One half of a double-acting piston in a 12 mm bore, 3,000 a year. Lengths run from the piston's middle, heights from the bore axis. It is pinned in a metal fork with a 5.7 gap, by two 2 mm pins at 2.6 and 9.2 along and 2 below the axis, and pushes with up to 90 N at 8 bar. Because the load is taken off to one side of the bore, the outer end is also pressed against the wall with 27 N.

A flexible sealing band lies over its back: the band's underside is 1 above the axis as far as 12 along, then climbs to the bore's wall by 30, and this part has to lift it there without touching its thin lips. Beyond that point it carries a 12 x 7 x 2.55 lip seal. It also holds a 4 x 10 mm magnet for position switches. At the end of travel the cylinder's cap stands at 38.5.

The back follows a curved path and the rest is pockets and grooves, which suits moulding in acetal; it also slides well on the barrel. The mould parts along the axis, and a slide cores the magnet's socket.

The web is 5.4 thick, 0.15 clear of the fork on each side, and cored in pockets. Two pins keep it from swivelling. Its back is crowned at 5 mm radius, rounder than the band, so it lifts the band by the middle and clears the lips.

The head has a guide land 11.8 across and about 7 long, which takes the 27 N. Next come a seal groove, 3 wide on a 7 mm root, and a 9.4 flange small enough to fit the seal over.

The magnet sits in a 4.2 socket with 1.8 of wall behind it, and a thin collar is staked over its end. The face is at 37.5, which leaves 1 mm to the cap.

The part in CadQuery (millimetres):

```python
"""Piston end. A collar on its face is staked over the magnet."""

import math
import cadquery as cq

bore_d = 12
band_middle = 6.9
dip, dip_from, dip_to, band_play = 5, 12, 30, 0.2  # the sealing band's way over the piston, and the play between the band and the piston's back
end_play = 0.2
piston_d, web_t, piston_wall = 11.8, 5.4, 1.5
back_r, back_w, shoulder_slope = 5, 5.6, 3  # the piston's back is rounder than the band, and so clears its lips
land_lead, land_pocket_h = 0.6, 5.6
seal_from = 33
seal_to = 36
piston_face = 37.5
seal_bore = 7
flange_d = 9.4
pin_d = 2
pin_xs = (2.6, 9.2)
pin_w = -2
magnet_l = 10
socket_d, socket_draft, stake_d, stake_t, collar_t = 4.2, 0.5, 3.2, 0.6, 0.8
socket_l = magnet_l + stake_t
socket_from = piston_face - socket_l - piston_wall


def tan(degrees):
    return math.tan(math.radians(degrees))


def band_curve(w):
    """Where a layer of the band leaves the fork, turns over and reaches the bore's wall; w is its height there above the bore's axis."""
    lean = 2 * math.atan(dip / (dip_to - dip_from))
    out = w - band_middle
    return (dip_from, w - dip), ((dip_from + dip_to) / 2 - out * math.sin(lean), band_middle - dip / 2 + out * math.cos(lean)), (dip_to, w)


def under_band(w, t):
    """All that lies under the band's layer w, along one half of the piston, t thick from the web's inner wall."""
    low, turn, high = band_curve(w)
    return (
        cq.Workplane("XZ", origin=(0, -piston_wall / 2, 0))
        .moveTo(0, -bore_d)
        .lineTo(0, low[1])
        .lineTo(*low)
        .tangentArcPoint(turn, relative=False)
        .tangentArcPoint(high, relative=False)
        .lineTo(high[0], -bore_d)
        .close()
        .extrude(t)
    )


def band_way(to):
    """The way of the band's middle layer, from inside the fork up into the barrel's wall."""
    low, turn, high = band_curve(band_middle)
    return (
        cq.Workplane("XZ")
        .moveTo(0, low[1])
        .lineTo(*low)
        .tangentArcPoint(turn, relative=False)
        .tangentArcPoint(high, relative=False)
        .lineTo(to, band_middle)
    )


def socket_mouth():
    return socket_d / 2 + socket_l * tan(socket_draft)


def magnet_socket():
    """The hollow in the piston's face."""
    bottom = piston_face - socket_l
    return (
        cq.Workplane("XY")
        .polyline([(bottom, 0), (bottom, socket_d / 2), (piston_face, socket_mouth()), (piston_face, 0)])
        .close()
        .revolve(360, (0, 0, 0), (1, 0, 0))
    )


def band_room_edge():
    """w of the piston's shoulders, beside the band's lips."""
    return bore_d / 2 - band_play - back_r + math.sqrt(back_r**2 - back_w**2 / 4)


def band_room():
    """What the band's way takes off the piston. The crowned back that it leaves lifts the band by its middle."""
    edge, out = band_room_edge(), bore_d / 2 + 1
    shoulder = edge - (out - back_w / 2) * tan(shoulder_slope)
    return (
        cq.Workplane("YZ", origin=(0, 0, -dip))
        .moveTo(back_w / 2, edge)
        .threePointArc((0, bore_d / 2 - band_play), (-back_w / 2, edge))
        .lineTo(-out, shoulder)
        .lineTo(-out, bore_d)
        .lineTo(out, bore_d)
        .lineTo(out, shoulder)
        .close()
        .sweep(band_way(seal_from + 1), transition="transformed")
    )


def piston_coring():
    """Three pockets in one side of the piston's web: one between the pins, and two with a rib between them."""
    start, roof = dip_from, band_room_edge() - piston_wall
    reach = cq.Workplane("XY").box(socket_from - 0.3 - start, bore_d, bore_d, centered=(False, True, False)).translate((start, 0, -roof))
    rib = cq.Workplane("XY").box(piston_wall, bore_d, bore_d).translate((band_curve(roof)[1][0], 0, 0))
    between_pins = (
        cq.Workplane("XZ", origin=(0, -piston_wall / 2, 0))
        .center(sum(pin_xs) / 2, -dip / 2)
        .rect(pin_xs[1] - pin_xs[0] - 2.2 * pin_d, 2 * roof - dip)
        .extrude(web_t / 2)
    )
    return under_band(roof, web_t / 2).intersect(reach).cut(rib).union(between_pins).edges("|Y").fillet(0.6)


def piston_body():
    """The head's land bears on the barrel either side of the band, and so takes the tipping couple of the load beside the bore."""
    r, root, rim = piston_d / 2, seal_bore / 2, flange_d / 2
    # web
    web = (
        cq.Workplane("YZ", origin=(end_play, 0, 0))
        .circle(r)
        .extrude(socket_from + piston_wall - end_play)
        .intersect(cq.Workplane("XY").box(2 * piston_face, web_t, bore_d))
    )
    coring = piston_coring()
    web = web.cut(coring).cut(coring.mirror("XZ"))
    # head: guide land round the magnet, seal groove and flange, with draft on their faces
    head = (
        cq.Workplane("XY")
        .polyline([
            (socket_from, 0), (socket_from + 0.1, r - land_lead), (socket_from + 0.1 + land_lead, r), (seal_from - 0.1, r), (seal_from, root), (seal_to, root), (seal_to + 0.1, rim),
            (piston_face - 0.6, rim), (piston_face - 0.1, rim - 0.5), (piston_face, socket_mouth() + collar_t), (piston_face, 0),
        ])
        .close()
        .revolve(360, (0, 0, 0), (1, 0, 0))
    )
    # a pocket in each side of the land
    pocket_from, pocket_l = socket_from + piston_wall, seal_from - socket_from - 2 * piston_wall
    land_pockets = (
        cq.Workplane("YZ", origin=(pocket_from, 0, 0))
        .rect(bore_d, land_pocket_h)
        .extrude(pocket_l)
        .cut(cq.Workplane("YZ", origin=(pocket_from, 0, 0)).circle(socket_d / 2 + piston_wall).extrude(pocket_l))
    )
    pins = (
        cq.Workplane("XZ", origin=(0, web_t, 0))
        .pushPoints([(x, pin_w) for x in pin_xs])
        .circle(pin_d / 2)
        .extrude(2 * web_t)
    )
    return web.union(head).cut(band_room()).cut(land_pockets).cut(magnet_socket()).cut(pins)


collar = (
    cq.Workplane("YZ", origin=(piston_face, 0, 0))
    .circle(socket_mouth() + collar_t / 2)
    .circle(stake_d / 2)
    .extrude(-stake_t)
)

result = piston_body().union(collar)
```
